Two pods of a ventilator are joined by a bare metal arch with wires beside it. It needs a cover that hands can touch and cloths can wipe.

1. Datum: 68 below the middle of the arch's plate, x along the pods, y across, z up, mm. The plate fills x ±3 and, across the middle, z 58 to 78. It has 4 mm holes at (y, z) = (±28, 68).
2. Wires run across on both sides of the plate, within 12 of its middle, at z 72.4 to 77.6 where they pass the holes. Toward the pods they drop, to z 66 to 71 at y ±60.
3. The pods end in openings 40 wide, each along a line from (±63, 78) to (±56, 51). The cover must continue their shape.
4. It carries no load but a hand's grip, and must come off to reach the wires.
5. 100 machines a year. One shape used twice is preferred to a left and a right.
6. The pods are vented through the arch too, by small holes in its underside.

If the cover splits at the plate's mid-plane, one half turned round is the other half, so one printed piece serves twice. It is ABS with a 2.5 mm wall, printed open side up so that the seam and the peg come out clean, then filled and painted.

Two posts, 8 mm across, stand on the plate's face at the 4 mm holes. One carries a 3.6 mm peg that passes the 6 mm plate and goes 5 mm into the other half; the other post has the 4 mm socket for its twin's peg. The posts stay below the wires.

The section grows from the pods' 40 mm width to 44 mm in the middle, where it is 34 mm high. Each end has a 3.4 mm collar, 0.1 mm under the surface, where a cable tie holds both halves together. Cutting two ties opens the arch. Each half has two 2.5 mm vents, which slope down and out through the underside.

CAD program (FreeCAD, mm):

```python
"""Bridge cover. The -x half of the arch; the same piece, turned round, is the other half."""

import FreeCAD as App
import Part
from FreeCAD import Vector

NECK = (63, 78, 56, 51, 20, 7, 13)
BRIDGE_ROWS = ((41, 82, 37, 52, 21, 7, 16), (21, 84, 19, 51, 22, 6, 18), (0, 85, 0, 51, 22, 6, 19))
CROWN_AT = (0, 0.38, 0.68, 0.84, 0.93)  # points on a crowned face, as shares of the half length
CREASE_AT = 0.95
END_AT = ((0.975, 0.07), (0.992, 0.24), (1, 0.5), (0.992, 0.76), (0.975, 0.93))  # points across an end face
POINT_STEPS = (12, 9.5, 5.2, 3, 2.4, 3.6, 5)
WALL = 2.5
PLAY = 0.2  # a side, between printed pieces
LEAD_IN = 0.5
VENT_D = 2.5
BRIDGE_VENTS = (((-10, -4, 55), (-0.7, 0, -0.7)), ((-10, 4, 55), (-0.7, 0, -0.7)))
COLLAR = 3.4
PEG_Y, PEG_Z, PEG_D, POST_D = 28, 68, 4, 8
SPINE_T = 6


def ring_points(row):
    """Points round one row, from the middle of its +x end."""
    outer, inner = Vector(0, *row[:2]), Vector(0, *row[2:4])
    a, b = (crown / (outer - inner).Length for crown in row[5:])
    side = [(u, a * (u / CREASE_AT) ** 2) for u in CROWN_AT]
    side += [(u, a + (1 - a - b) * v) for u, v in END_AT]
    side += [(u, 1 - b * (u / CREASE_AT) ** 2) for u in CROWN_AT[::-1]]
    ring, first = side + [(-u, v) for u, v in side[-2:0:-1]], len(POINT_STEPS)
    return [outer + (inner - outer) * v + Vector(row[4] * u, 0, 0) for u, v in ring[first:] + ring[:first]]


def ring_wire(points):
    steps = (POINT_STEPS[::-1] + POINT_STEPS) * 2
    parameters = [0.0]
    for step in steps:
        parameters.append(parameters[-1] + step)
    curve = Part.BSplineCurve()
    curve.interpolate(Points=points, PeriodicFlag=True, Parameters=parameters)
    return Part.Wire([curve.toShape()])


def row_plane(row):
    """The plane of a row, as a point and a normal; its normal points along the loft."""
    outer, inner = Vector(0, *row[:2]), Vector(0, *row[2:4])
    return (outer + inner) * 0.5, Vector(1, 0, 0).cross(outer - inner).normalize()


def refined(rows):
    """The rows with one more between each two, on a smooth curve."""
    ends = [[3 * p - 3 * q + r for p, q, r in zip(*three)] for three in (rows[:3], rows[:-4:-1])]
    wide, out = [ends[0], *rows, ends[1]], [rows[0]]
    for four in zip(wide, wide[1:], wide[2:], wide[3:]):
        out += [[(9 * (q + r) - p - s) / 16 for p, q, r, s in zip(*four)], four[2]]
    return out


def lofted(rows, depth, start, end):
    """The solid that lies depth under the skin through rows; start and end move its end faces along the loft."""
    fine = refined(refined(rows))
    grid, rings = [ring_points(row) for row in fine[:2] + fine[2:-2:2] + fine[-2:]], []
    for i, ring in enumerate(grid):
        below, above = grid[max(i - 1, 0)], grid[min(i + 1, len(grid) - 1)]
        inward = [(ring[(j + 1) % len(ring)] - ring[j - 1]).cross(above[j] - below[j]) for j in range(len(ring))]
        rings.append([point + way.normalize() * depth for point, way in zip(ring, inward)])
    for i, shift in ((0, start), (-1, end)):
        base, normal = row_plane(rows[i])
        rings[i] = [point - normal * (normal.dot(point - base) - shift) for point in rings[i]]
    return Part.makeLoft([ring_wire(ring) for ring in rings], True, False, False, 8)


def neck_face(grow):
    """The neck's section, larger by grow all round."""
    ring, normal = ring_points(NECK), row_plane(NECK)[1]
    outward = [normal.cross(ring[(j + 1) % len(ring)] - ring[j - 1]).normalize() for j in range(len(ring))]
    return Part.Face(ring_wire([point + way * grow for point, way in zip(ring, outward)]))


def rod(at, way, d, start, end):
    """A cylinder along way, from start to end as measured from at."""
    way = Vector(*way).normalize()
    return Part.makeCylinder(d / 2, end - start, Vector(*at) + way * start, way)


def vents(places):
    return [rod(at, way, VENT_D, -2 * WALL, WALL) for at, way in places]


along = row_plane(NECK)[1]
end = [size + shift for size, shift in zip(NECK, (along.y * COLLAR, along.z * COLLAR) * 2 + (0, 0, 0))]
rows = [end, *BRIDGE_ROWS]
rows += [(-row[0], row[1], -row[2], *row[3:]) for row in rows[-2::-1]]
collar = neck_face(-0.1).cut(neck_face(0.4 - WALL)).Faces[0].translated(along * PLAY).extrude(along * COLLAR)

core = lofted(rows, WALL / 2, -1, 1)
posts = [
    rod((0, y, PEG_Z), (-1, 0, 0), POST_D, SPINE_T / 2, SPINE_T / 2 + BRIDGE_ROWS[-1][4]).common(core)
    for y in (PEG_Y, -PEG_Y)
]

peg = rod((0, PEG_Y, PEG_Z), (1, 0, 0), PEG_D - 2 * PLAY, -SPINE_T / 2, SPINE_T + 2)
peg = peg.makeChamfer(LEAD_IN, [e for e in peg.Edges if e.BoundBox.XMin > SPINE_T + 1])

cover = lofted(rows, 0, 0, 0).cut(lofted(rows, WALL, -1, 1))
cover = cover.fuse([collar, collar.mirror(Vector(0, 0, 0), Vector(0, 1, 0))])
cover = cover.common(Part.makeBox(50, 200, 100, Vector(-50, -100, 0)))
cover = cover.fuse(posts + [peg]).removeSplitter()
cover = cover.cut([rod((0, -PEG_Y, PEG_Z), (-1, 0, 0), PEG_D, 0, SPINE_T + 3), *vents(BRIDGE_VENTS)])

result = cover
Part.show(result)
```
